Design the cover where the power lead enters a sealed servo motor. It sits on a flat of the aluminium housing, 35 mm wide. The datum is a point on that flat: x across, y to the rear, heights above the metal.

Requirements:
- Cover an 8 mm wire hole at (−1, 4.3) with its 9 mm bush, whose flange is 0.8 mm high, and an earth screw at (7.7, 6) whose stack is 3.3 mm high.
- Lead: 6 mm thick, leaving toward −y, its centre 5.3 mm up. A rubber grommet, 3 mm long, 11.4 wide and 9.5 high, seals it.
- A pull or push on the lead must stop at a sleeve crimped on its sheath, 8 mm across and 3 long.
- A 1 mm rubber gasket, 30 × 24 mm, lies underneath and wants a fifth of squeeze.
- Two M2.5 screws at (±10.5, −1), in brass sleeves 3.6 mm across and 6 long with a 4.8 mm flange, so that the cover carries no screw force.
- At most 20 mm high. IP65, mains wiring inside, 50,000 a year.

At this volume a moulded cover is right, and glass-filled PA6 of V0 grade is stiff and safe round mains wires. It is 27 × 22 mm, and its top stands 13.5 mm above the metal.

Everything inside opens downward: the lead's arch, the vault for the grommet, and the pocket for the crimped sleeve. One core forms them all, and the mould needs no slides. The pocket lies between a rib of 1.2 mm, which takes a pull, and one of 1 mm, which takes a push.

Only a narrow land, 1 mm wide, and the feet of the ribs and walls round the crimped sleeve press on the gasket. The rest of the underside is 0.2 mm higher, so little force is needed to squeeze the rubber from 1 to 0.8 mm. The land runs round the room and along the vault, and the screws stay outside it.

The brass sleeves press into 3.5 mm holes and stand on the metal. Their flanges hold the hood down, in recesses open to the sides.

CAD program (CadQuery, mm):

```python
"""Power hood. z = 0 is the underside of the sealing land, 0.8 above the metal; x and y are the brief's."""

from math import cos, radians, sin
import cadquery as cq

DRAFT = 1
OUTSIDE = 45  # a radius beyond every corner
FRAME = 60
HALF = FRAME / 2
GASKET_SQUEEZE = 0.2
SEAL_LAND = 1  # a narrow land squeezes the gasket
HOOD_WALL = 2
HOOD_POCKET = 5.2
LIMITER_D = 3.6
LIMITER_FLANGE = (4.8, 0.5)
LIMITER_FIT = 0.1
ARCH = (9.2, 7.8)
LEAD_NOTCH = (6.9, 7.6)
VAULT, VAULT_L = (10.8, 9.2), 4.5  # the grommet fills about four fifths of the room round the lead
CRIMP, CRIMP_POCKET, CRIMP_PLAY = (8, 5.6, 3), (9.2, 10.4), 0.3  # a sleeve crimped on the sheath; outside, bore, length
PULL_RIB, PUSH_RIB = 1.2, 1  # the crimped sleeve lies between them
CRIMP_DEEP = HOOD_WALL + VAULT_L + PULL_RIB
SHEATH_DEEP = CRIMP_DEEP + CRIMP[2]
WAY_L = SHEATH_DEEP + CRIMP_PLAY + PUSH_RIB
POWER_W = 27
POWER_L = 22
POWER_H = 12.7
POWER_TOP_W, POWER_SHOULDER, POWER_SEAT, POWER_DRAFT, POWER_EDGE = 19.5, 4.8, 5.2, 3, 0.6
POWER_SCREWS = [(-10.5, -1), (10.5, -1)]


def both_sides(right):
    return right + [(-c[0], *c[1:]) for c in reversed(right)]


def outline(corners):
    points = [c[:2] for c in corners]
    sketch = cq.Sketch().polygon(points + points[:1])
    for x, y, radius in (c for c in corners if len(c) == 3 and c[2] > 0):
        sketch = sketch.reset().vertices(cq.selectors.NearestToPointSelector((x, y, 0))).fillet(radius)
    return sketch.reset()


def arch(width, height, start, lean=4):
    s, c = sin(radians(lean)), cos(radians(lean))
    radius = (width / 2 * c - height * s) / (1 - s)
    x, y = radius * c, height - radius * (1 - s)
    return (
        cq.Workplane("XZ", origin=(0, start, 0))
        .moveTo(-x, y)
        .lineTo(-width / 2, 0)
        .lineTo(width / 2, 0)
        .lineTo(x, y)
        .threePointArc((0, height), (-x, y))
        .close()
    )


def pad(width, length, radius, centre):
    sketch = cq.Sketch().rect(width, length).vertices().fillet(radius).reset()
    return cq.Workplane("XY", origin=centre).placeSketch(sketch)


def lead_way(end, way):
    """The arch through a hood's end wall at y = end, the vault for the grommet, and the pocket between two ribs for the crimped sleeve."""
    outside, (width, height), length = end - way, CRIMP_POCKET, CRIMP[2] + CRIMP_PLAY
    walls = pad(HALF, VAULT_L + 0.2, 1, (0, end + way * (HOOD_WALL + VAULT_L / 2), 0)).extrude(VAULT[1] + 1, taper=0.6 * DRAFT)
    vault = arch(*VAULT, outside).extrude(-way * (WAY_L + 2)).intersect(walls)
    pocket = pad(width, length + 0.2, 0.4, (0, end + way * (CRIMP_DEEP + length / 2), 0)).extrude(height, taper=0.6 * DRAFT)
    return (
        arch(*ARCH, outside, lean=8)
        .extrude(-way * (HOOD_WALL + 2))
        .union(arch(*LEAD_NOTCH, outside, lean=2).extrude(-way * (WAY_L + 2)))
        .union(vault)
        .union(pocket)
    )


def land_relief(room, end, way):
    """What the underside of a hood lacks beside the sealing land, which runs round the room and along the vault."""
    round_room = cq.Workplane(obj=room.wires().val()).toPending().offset2D(SEAL_LAND).extrude(GASKET_SQUEEZE)
    along_vault = (
        cq.Workplane("XY")
        .center(0, (end + way * HOOD_WALL) / 2)
        .rect(VAULT[0], abs(end) - HOOD_WALL)
        .offset2D(SEAL_LAND)
        .extrude(GASKET_SQUEEZE)
    )
    return cq.Workplane("XY").circle(OUTSIDE).extrude(GASKET_SQUEEZE).cut(round_room).cut(along_vault)


def power_hood_section(inset=0):
    side = POWER_W / 2 - inset
    section = outline(both_sides([(side + 2.2, 0), (side, POWER_SHOULDER - inset / 3), (POWER_TOP_W / 2 - 0.7 * inset, POWER_H - inset, 1)]))
    return cq.Workplane("XZ").placeSketch(section).extrude(POWER_L, both=True)


def power_room_plan(waist=1):
    x, y = POWER_W / 2 - HOOD_WALL, POWER_L / 2 - HOOD_WALL
    return outline(both_sides([(4.6, WAY_L - POWER_L / 2, 1), (7, 2.9, waist), (x, 2.9, 1), (x, y, 1)]))


def power_hood_rooms():
    x, y = POWER_W / 2 - HOOD_WALL, POWER_L / 2 - HOOD_WALL
    rooms = cq.Workplane("XY").placeSketch(power_room_plan()).extrude(POWER_H, taper=2)
    for side in (-1, 1):
        rooms = rooms.union(pad(4.4, 3.8, 1, (side * (x - 2.2), 1.9 - y, 0)).extrude(POWER_H, taper=2))
    return rooms.intersect(power_hood_section(HOOD_WALL))


def power_hood_outside():
    return (
        pad(POWER_W, POWER_L, 1.2, (0, 0, 0))
        .extrude(POWER_H + 1, taper=POWER_DRAFT)
        .intersect(power_hood_section())
        .edges(">Z")
        .edges(">Y or <Y")
        .fillet(POWER_EDGE)
    )


screw_pockets = (
    cq.Workplane("XY", origin=(0, 0, POWER_H + 1))
    .pushPoints([(1.3 * x, y) for x, y in POWER_SCREWS])
    .slot2D(0.6 * POWER_SCREWS[1][0] + HOOD_POCKET + 0.2, HOOD_POCKET + 0.2)
    .extrude(POWER_SEAT - LIMITER_FLANGE[1] - POWER_H - 1, taper=DRAFT)
)
screw_holes = cq.Workplane("XY").pushPoints(POWER_SCREWS).circle((LIMITER_D - LIMITER_FIT) / 2).extrude(POWER_H + 1, both=True)

hood = (
    power_hood_outside()
    .cut(power_hood_rooms())
    .cut(lead_way(-POWER_L / 2, 1))
    .cut(screw_pockets)
    .cut(land_relief(power_room_plan(waist=0), -POWER_L / 2, 1))
    .cut(screw_holes)
)

result = hood
```
